Door windows in an air shower are held between two aluminium beads. This strip cushions and seals an upright edge of the pane. Depths are measured from the door frame's face into the window.

- The window is 826.5 mm high.
- The pane is 5 mm thick and its edge lies 4 mm in.
- The beads stand 8 mm apart and end 9 mm in. A 2 mm metal foot covers the frame between them.
- Strips of the same section run along top and bottom, and the corners must close.
- A 300 N push on the pane, either way, must not bring glass onto metal.
- It is wiped with 70% alcohol.
- 2,400 a year.

Two flat tapes would cushion the faces but leave the glass edge bare. One U-shaped channel covers both faces and the edge. Its free slot is 5 mm wide, the same as the glass, so it does not grip the pane until the beads close it. Short pieces of tape from its outer leg to the glass hold it while the pane is lifted into the door, and are pulled off before the outer beads go on.

EPDM stands alcohol and is extruded by the metre, so one die serves every side of the window.

The base is 2 mm thick and fills the space between the metal foot and the pane's edge. The legs are 1.75 mm thick and end level with the beads, so they grip 5 mm of glass and leave no groove. Free, the strip is 8.5 mm wide. The beads close it to 8, which squeezes each leg by 0.25 mm and makes the seal.

Both ends are mitred at 45°, so that the strips meet round the corner without a gap.

The part in CadQuery (millimetres):

```python
"""Upright glazing strip."""

import cadquery as cq

HEIGHT = 2100
BASE_H, ROOF_H = 50, 70
CEILING = HEIGHT - ROOF_H
DOOR_GAP = 4
DOOR_Z0, DOOR_Z1 = BASE_H + 3, CEILING - DOOR_GAP
RAIL_H = 100
TOP_RAIL_H = 120
WINDOW_H = (DOOR_Z1 - DOOR_Z0 - 2 * RAIL_H - TOP_RAIL_H) / 2
GLASS_T, GLASS_ROOM, GLAZING_W = 5, 4, 8
BEAD_H = 9
BEAD_FOOT = 2


def both_sides(half):
    """The points of a symmetric section, from those of its right half."""
    return [(-p[0], *p[1:]) for p in reversed(half)] + list(half)


GLAZING = both_sides([(GLAZING_W / 2 + 0.25, BEAD_FOOT), (GLAZING_W / 2 + 0.25, BEAD_H), (GLASS_T / 2, BEAD_H), (GLASS_T / 2, GLASS_ROOM)])  # the beads squeeze it
section = GLAZING
length = WINDOW_H

# 45 degree mitres at both ends
mitres = (
    cq.Workplane("XZ")
    .polyline([(-length / 2, 0), (length / 2, 0), (0, length / 2)])
    .close()
    .extrude(GLAZING_W, both=True)
)

strip = (
    cq.Workplane("YZ")
    .polyline(section)
    .close()
    .extrude(length / 2, both=True)
    .intersect(mitres)
)

result = strip
```
